This is the frame of a servo-driven linear slide, 1,000 a year. Datum: motor-end face x 0, centre line y 0, underside z 0 (mm).
- End plates 384 apart, on M4 screws and 4 mm dowels. Motor end: screws at (y, z) ±52, 15 and ±37.5, 6; dowels ±50.5, 7. Far end: screws ±50.5, 18 and ±50.5, 7; dowels ±37.5, 6.
- Two 15 wide rails at y ±39, z 24, x 93 to 353; M4 from x 100.5, pitch 60.
- Bearing supports on the same level: M5 at y ±39, x 63, 75 and 372.5; 4 mm dowels at x 69, y ±42.
- Moving above it: carriage underside z 52, guide blocks out to y ±56, nut lug down to z 9 within y ±21.
- M3 sensor nuts, 5.5 across flats, adjustable along both flanks.
- Bolts to the machine from below or above.
- Carries 65 kg; a stop blow loads each M5 at x 75 with 5.6 kN.

Nearly everything here runs the full length, so I extrude a channel in 6063-T6 and mill only the feet, ends, rail seats and shoulders. Each rail lies against a 1.5 mm shoulder, which sets it straight.

A closed void under each seat saves metal and lets the threads run out into it: 9 mm of thread for rails and supports above, 9.5 mm for the machine's M6 below. The trough floor is at z 7, so the lug clears it by 2 mm. The M5 from above are sunk to z 3; their heads end at z 8, 1 mm under the lug.

The side walls are 3 mm thick and stop at z 51, 1 mm below the carriage. Their inner faces at y ±57 clear the blocks by 1 mm. The T-slot in each flank is 5.7 mm high, so an M3 nut slides but cannot turn.

The part in CadQuery (millimetres):

```python
"""Base."""

import math
import cadquery as cq

LENGTH, WIDTH = 408, 120
PLATE = 12                              # both end plates
BASE_LENGTH = LENGTH - 2 * PLATE
RAIL_Y, SEAT_Z = 39, 24                 # rail centre lines, rail seats
LEAD_IN = 0.5
POINT = 118                             # drill point
PITCH = {3: 0.5, 4: 0.7, 5: 0.8, 6: 1.0}
CLEARANCE = {3: 3.4, 4: 4.5, 5: 5.5}
COUNTERBORE = {4: 8, 5: 9.5}
RAIL_W = 15
RAIL_X = 105                            # the rails' motor end; this, FIXED_X and FLOAT_X count from the outer face of the motor-end plate, at x -12
RAIL_PITCH, RAIL_FIRST, RAIL_HOLES = 60, 7.5, 5
RAIL_HOLE_XS = [RAIL_FIRST + k * RAIL_PITCH for k in range(RAIL_HOLES)]
WALL, WALL_TOP, WALL_R = 3, 51, 2
CHANNEL_Y, FLOOR_Z = 29, 7              # trough of the screw
RELIEF_Y, RELIEF = 15, 1                # recess between the feet
SHOULDER_Y, SHOULDER_H = RAIL_Y - RAIL_W / 2, 1.5
SEAT_Y, SEAT_STEP = RAIL_Y + 9, 0.5     # outer edge of the milled seat, and the shelf below it
SHELF_Y, HAUNCH_Z = 50, 27              # beyond the shelf the floor rises to back the wall over the T-slot
VOID = (33, 46, 9.5, 15)                # y from, y to, z from, z to
SLOT_Z, SLOT_MOUTH, SLOT_LIP = 18.5, 3.5, 1.5
SLOT_H, SLOT_DEPTH = 5.7, 4.3           # T-slot that keys ISO 4032 M3 nuts: 5.5 across flats, 6.01 or more across corners
FOOT_GROOVE_Z, FOOT_GROOVE = 4.5, 0.7
MOUNT_XS = [BASE_LENGTH / 2 + 100 * (k - 1.5) for k in range(4)]    # M6 from below, under the rails
MOUNT_DOWEL_XS = [BASE_LENGTH / 2 + s * 100 for s in (-1, 1)]       # 6 H7
MOUNT_D = 6
BOLT_XS = [BASE_LENGTH / 2 + 96 * (k - 1.5) for k in range(4)]      # for ISO 4762 M5 from above, with the cover off
BOLT_Y, BOLT_SEAT_Z = 23, 3             # their heads lie 1 below the carriage's lug
END_TAP = (4, 10.5, 13)                 # d, depth of the thread, and of the drill's full diameter
END_DOWEL = (3.98, 3.8, 6, 6)           # d, pilot, depth, drill; the dowels are 0.02 tight here
SEAT_DOWEL = (*END_DOWEL[:3], 6.5)      # under the fixed support
MOTOR_PLATE_SCREWS = [(52, 15), (37.5, 6)]
MOTOR_PLATE_DOWEL = (50.5, 7)
END_PLATE_SCREWS = [(50.5, 18), (50.5, 7)]
END_PLATE_DOWEL = (37.5, 6)
FIXED_X, FIXED_T, FIXED_SCREW_XS = 69, 24, (6, 18)
FLOAT_X, FLOAT_T = 377, 15
FIXED_DOWEL = (FIXED_T / 2, 42)         # two dowels place the thrust bearing on the base


def both_sides(points):
    return [(s * y, z) for s in (-1, 1) for y, z in points]


def mirrored(half):
    """The corners (y, z, radius) of a symmetric outline, from those of its +y half."""
    return half + [(-y, z, r) for y, z, r in reversed(half)]


def outline(corners):
    """A sketch with these corners (u, v, radius)."""
    points = [c[:2] for c in corners]
    sketch = cq.Sketch().polygon(points + points[:1])
    for u, v, r in corners:
        if r:
            sketch = sketch.reset().vertices(cq.selectors.NearestToPointSelector((u, v, 0))).fillet(r)
    return sketch.reset()


def on_x(body, x, way, places):
    """Places (y, z) on a face at x that looks along way (1 or -1)."""
    plane = cq.Plane(origin=(x, 0, 0), xDir=(0, 1, 0), normal=(way, 0, 0))
    return body.copyWorkplane(cq.Workplane(plane)).pushPoints([(y, way * z) for y, z in places])


def on_z(body, z, way, places):
    """Places (x, y) on a face at z that looks along way."""
    plane = cq.Plane(origin=(0, 0, z), xDir=(1, 0, 0), normal=(0, 0, way))
    return body.copyWorkplane(cq.Workplane(plane)).pushPoints([(x, way * y) for x, y in places])


def turned(points):
    """A cutter with this profile (radius, z), about the z axis."""
    return cq.Workplane("XZ").polyline(points).close().revolve(360, (0, 0), (0, 1))


def bore(d, depth, lead_in):
    return turned([(0, 0), (d / 2 + lead_in, 0), (d / 2, -lead_in), (d / 2, -depth), (0, -depth)])


def point_length(d):
    return d / 2 / math.tan(math.radians(POINT / 2))


def drilled(d, depth):
    return turned([(0, 0), (d / 2, 0), (d / 2, -depth), (0, -depth - point_length(d))])


def tapped(d, thread, drill):
    return drilled(d - PITCH[d], drill).union(bore(d, thread, LEAD_IN)).val()


def reamed(d, pilot, depth, drill):
    return drilled(pilot, drill).union(bore(d, depth, LEAD_IN)).val()


def cut_each(places, cutter):
    return places.cutEach(lambda loc: cutter.moved(loc), True)


def base_section():
    side, shelf, top = WIDTH / 2, SEAT_Z - SEAT_STEP, SEAT_Z + SHOULDER_H
    lip, back = side - SLOT_LIP, side - SLOT_DEPTH
    low_mouth, high_mouth, low, high = SLOT_Z - SLOT_MOUTH / 2, SLOT_Z + SLOT_MOUTH / 2, SLOT_Z - SLOT_H / 2, SLOT_Z + SLOT_H / 2
    half = [(RELIEF_Y - RELIEF, RELIEF, 0), (RELIEF_Y, 0, 0), (side, 0, 0),
            (side, FOOT_GROOVE_Z - FOOT_GROOVE, 0), (side - FOOT_GROOVE, FOOT_GROOVE_Z, 0), (side, FOOT_GROOVE_Z + FOOT_GROOVE, 0),
            (side, low_mouth, 0.4), (lip, low_mouth, 0.4), (lip, low, 0.4), (back, low, 0.4),
            (back, high, 0.4), (lip, high, 0.4), (lip, high_mouth, 0.4), (side, high_mouth, 0.4),
            (side, WALL_TOP, WALL_R), (side - WALL, WALL_TOP, 0.5), (side - WALL, HAUNCH_Z, 1),
            (SHELF_Y + HAUNCH_Z - shelf, HAUNCH_Z, 1), (SHELF_Y, shelf, 1),
            (SEAT_Y, shelf, 0), (SEAT_Y, SEAT_Z, 0), (SHOULDER_Y, SEAT_Z, 0), (SHOULDER_Y, top, 0),
            (CHANNEL_Y, top, 0.5), (CHANNEL_Y, FLOOR_Z, 4)]
    return outline(mirrored(half))


BASE_RAIL_HOLES = [(RAIL_X - PLATE + x, s * RAIL_Y) for s in (-1, 1) for x in RAIL_HOLE_XS]
BASE_SUPPORT_HOLES = [(x - PLATE, s * RAIL_Y) for x in (*(FIXED_X + x for x in FIXED_SCREW_XS), FLOAT_X + FLOAT_T / 2) for s in (-1, 1)]
BASE_SUPPORT_DOWELS = [(FIXED_X - PLATE + FIXED_DOWEL[0], s * FIXED_DOWEL[1]) for s in (-1, 1)]
BASE_BOLT_HOLES = [(x, s * BOLT_Y) for s in (-1, 1) for x in BOLT_XS]
BASE_MOUNT_HOLES = [(x, s * RAIL_Y) for s in (-1, 1) for x in MOUNT_XS]
BASE_MOUNT_DOWELS = [(x, -RAIL_Y) for x in MOUNT_DOWEL_XS]
BASE_ENDS = [(0, -1, MOTOR_PLATE_SCREWS, MOTOR_PLATE_DOWEL), (BASE_LENGTH, 1, END_PLATE_SCREWS, END_PLATE_DOWEL)]

y0, y1, z0, z1 = VOID
voids = (
    cq.Workplane("YZ")
    .pushPoints(both_sides([((y0 + y1) / 2, (z0 + z1) / 2)]))
    .rect(y1 - y0, z1 - z0)
    .extrude(BASE_LENGTH)
    .edges("|X")
    .fillet(1.5)
)
base = cq.Workplane("YZ").placeSketch(base_section()).extrude(BASE_LENGTH).cut(voids)

base = on_z(base, SEAT_Z, 1, BASE_RAIL_HOLES).cskHole(4, 4 + 2 * LEAD_IN, 90, SEAT_Z - VOID[3] + 1)
base = on_z(base, SEAT_Z, 1, BASE_SUPPORT_HOLES).cskHole(5, 5 + 2 * LEAD_IN, 90, SEAT_Z - VOID[3] + 1)
base = cut_each(on_z(base, SEAT_Z, 1, BASE_SUPPORT_DOWELS), reamed(*SEAT_DOWEL))
base = on_z(base, SEAT_Z, 1, BASE_BOLT_HOLES).cboreHole(CLEARANCE[5], COUNTERBORE[5], SEAT_Z - BOLT_SEAT_Z)
base = on_z(base, 0, -1, BASE_MOUNT_HOLES + BASE_MOUNT_DOWELS).cskHole(MOUNT_D, MOUNT_D + 2 * LEAD_IN, 90, VOID[2] + 1)
for x, way, screws, dowel in BASE_ENDS:
    base = cut_each(on_x(base, x, way, both_sides(screws)), tapped(*END_TAP))
    base = cut_each(on_x(base, x, way, both_sides([dowel])), reamed(*END_DOWEL))

result = base
```
